- Job: carries a dispensing valve and its shut-off on a robot. 600 a year, indoors.
- Datum: auger axis (x right, y back); heights from the shut-off axis.
- Robot face: M4 threads at x −11.5 and 6.5, heights 76.5 and 94.5; 4 mm dowel at x −2.5, height 94.5.
- Valve: 60° dovetail, 29 wide across its back face at y 37.5 and 5 deep, heights 32.5 to 68.5. Gripped on the left by this part, on the right by a loose jaw.
- Jaw: 33.6 tall, centred at height 50.8, inner face x 12, heel x 11. At y 43 it needs an M4 thread, 4 mm pins 13.7 above and below, and 3.6 mm springs 7 above and below.
- Shut-off bracket, front side: M4 screws at x ±13, height 25; 3 mm dowels at x ±6, height 22, standing out 4.
- Actuator: 29 diameter on the shut-off axis, ends at y 47, clear of the robot.
- Loads: 16 N inertia; 95 N lifting the valve; 1.9 kN jaw screw.

The part must hold two units in register and stay flat under the jaw screw. It is milled from 6061 plate, with the fixed dovetail lip in one piece, so no joint lies in the fixed side of the grip.

The plate is 10 mm thick. That puts the robot's face at y 47.5, 0.5 mm behind the actuator, and leaves room for the jaw's M4 thread and pins in the plate's edge. The lower edge is arched to a 15.5 mm radius, 1 mm clear of the actuator.

The lip stands 4.5 mm proud and is as tall as the jaw. A 35 mm notch takes the jaw with 0.7 mm at each end. The M4 thread is 12.5 mm deep, about three diameters, because it is used at every valve change.

Robot screws are counterbored from the front and bracket screws from the back, each 4.5 mm deep for 4 mm heads. One bracket dowel gets a round hole and the other a slot, so their spacing cannot bind.

The model, in CadQuery:

```python
"""Mounting plate. Origin on the auger axis, level with the plate's lower edge, 10 above the shut-off axis.

COCK_Z (the shut-off axis), PLATE_Z and JAW_Z are heights from the end of the dispensing tip, 45 below the shut-off axis.
"""

import math
import cadquery as cq

PRESS = 0.02
LEAD_IN = 0.3  # chamfer on pilots and seats
PITCH = {2: 0.4, 2.5: 0.45, 3: 0.5, 4: 0.7}
CLEAR = {2: 2.4, 2.5: 2.9, 3: 3.4, 4: 4.5}
COUNTERBORE = {2: 4.2, 2.5: 5, 3: 6, 4: 7.7}
DOWEL_D = 3
DOWEL_ROOM = 4.5
DOWEL_SLOT = 1
COCK_Z = 45
DOVETAIL_W = 29
DOVETAIL_ANGLE = 60
LIP_LAND = 0.5
PLATE_Z, PLATE_H, PLATE_W, PLATE_FRONT, PLATE_T, PLATE_R, EDGE = 55, 92, 42, 37.5, 10, 2, 0.5
SIDE = 18.5  # plate and shut-off bracket are flush on the right
PLATE_BACK, PLATE_LEFT = PLATE_FRONT + PLATE_T, SIDE - PLATE_W
PLATE_MID, MOUNT_PITCH, MOUNT_H, MOUNT_PIN_D, MOUNT_SINK = SIDE - PLATE_W / 2, 18, 84.5, 4, 4.5
MOUNT_HOLES = [(PLATE_MID + s * MOUNT_PITCH / 2, MOUNT_H - k * MOUNT_PITCH) for s in (-1, 1) for k in (0, 1)]
JAW_Z = 95.8
JAW_H = 33.6
JAW_OUT = 20
JAW_FRONT = 33
JAW_AXIS_Y = 43
JAW_PIN_D = 4
JAW_PIN_Z = 13.7
NOTCH_X = 11
NOTCH_H = 35
NOTCH_R = 1.6
JAW_PIN_L = 16
JAW_TAP = 12.5
SPRING_Z = 7
SPRING_POCKET = 4
SPRING_SINK = 4
ARCH_R = 15.5
BRACKET_BOLTS, BRACKET_PINS = [(-13, 25), (13, 25)], [(-6, 22), (6, 22)]  # x, height


def core_depth(m, depth):
    """How deep the tap drill goes for a blind thread."""
    return depth + 2 * PITCH[m]


def pilot_drill(d):
    return round(d - 0.2, 1)


def dowel_holes(body, face, places, d, depth):
    """Reamed to depth; the pilot drill goes a little further."""
    body = body.copyWorkplane(face).pushPoints(places).cskHole(d, d + 2 * LEAD_IN, 90, depth)
    return body.copyWorkplane(face).pushPoints(places).hole(pilot_drill(d), depth + 0.6)


def lifted(places, z):
    return [(x, h + z) for x, h in places]


def flank_x(y):
    """Half the dovetail's width at that depth."""
    return DOVETAIL_W / 2 - (PLATE_FRONT - y) / math.tan(math.radians(DOVETAIL_ANGLE))


mid, drop = JAW_Z - PLATE_Z, COCK_Z - PLATE_Z
front = cq.Workplane("XZ", origin=(0, PLATE_FRONT, 0))  # x, height
back = cq.Workplane("ZX", origin=(0, PLATE_BACK, 0))  # height, x
right = cq.Workplane("YZ", origin=(NOTCH_X, 0, 0))  # y, height

notch = (
    cq.Workplane("XY")
    .box(PLATE_W, PLATE_T, NOTCH_H, centered=(False, False, True))
    .edges("|Y")
    .fillet(NOTCH_R)
    .translate((NOTCH_X, PLATE_FRONT, mid))
)
arch = cq.Workplane("XZ", origin=(0, PLATE_FRONT, drop)).circle(ARCH_R).extrude(-PLATE_T)
lip = (
    cq.Workplane("XY", origin=(0, 0, mid - JAW_H / 2))
    .polyline([
        (PLATE_LEFT, PLATE_FRONT),
        (PLATE_LEFT, JAW_FRONT),
        (-flank_x(JAW_FRONT + LIP_LAND), JAW_FRONT),
        (-flank_x(JAW_FRONT + LIP_LAND), JAW_FRONT + LIP_LAND),
        (-DOVETAIL_W / 2, PLATE_FRONT),
    ])
    .close()
    .extrude(JAW_H)
)
# The slot for the second of two dowels; it points at the first.
(x0, z0), (x1, z1) = lifted(BRACKET_PINS, drop)
slot = (
    cq.Workplane("XZ", origin=(x1, PLATE_FRONT, z1))
    .slot2D(DOWEL_SLOT + DOWEL_D + PRESS, DOWEL_D + PRESS, math.degrees(math.atan2(z1 - z0, x1 - x0)))
    .extrude(-DOWEL_ROOM)
)

plate = (
    cq.Workplane("XZ", origin=(PLATE_MID, PLATE_FRONT, PLATE_H / 2))
    .rect(PLATE_W, PLATE_H)
    .extrude(-PLATE_T)
    .edges("|Y")
    .fillet(PLATE_R)
    .cut(notch)
    .cut(arch)
)
plate = plate.faces(">Y").edges().chamfer(EDGE).union(lip)

# machine face: four M4 on an 18 square
plate = plate.copyWorkplane(front).pushPoints(MOUNT_HOLES).cboreHole(CLEAR[4], COUNTERBORE[4], MOUNT_SINK)
plate = plate.copyWorkplane(front).pushPoints([(PLATE_MID, MOUNT_H)]).hole(MOUNT_PIN_D)

plate = (
    plate.copyWorkplane(back)
    .pushPoints([(z, x) for x, z in lifted(BRACKET_BOLTS, drop)])
    .cboreHole(CLEAR[4], COUNTERBORE[4], MOUNT_SINK)
)
plate = dowel_holes(plate, front, [(x0, z0)], DOWEL_D + PRESS, DOWEL_ROOM)
plate = plate.cut(slot)

plate = dowel_holes(
    plate,
    right,
    [(JAW_AXIS_Y, mid + s * JAW_PIN_Z) for s in (-1, 1)],
    JAW_PIN_D - PRESS,
    JAW_PIN_L - JAW_OUT + NOTCH_X,
)
plate = (
    plate.copyWorkplane(right)
    .pushPoints([(JAW_AXIS_Y, mid + s * SPRING_Z) for s in (-1, 1)])
    .hole(SPRING_POCKET, SPRING_SINK)
)
plate = (
    plate.copyWorkplane(right)
    .pushPoints([(JAW_AXIS_Y, mid)])
    .cboreHole(4 - PITCH[4], 4, JAW_TAP, core_depth(4, JAW_TAP))
)

result = plate
```
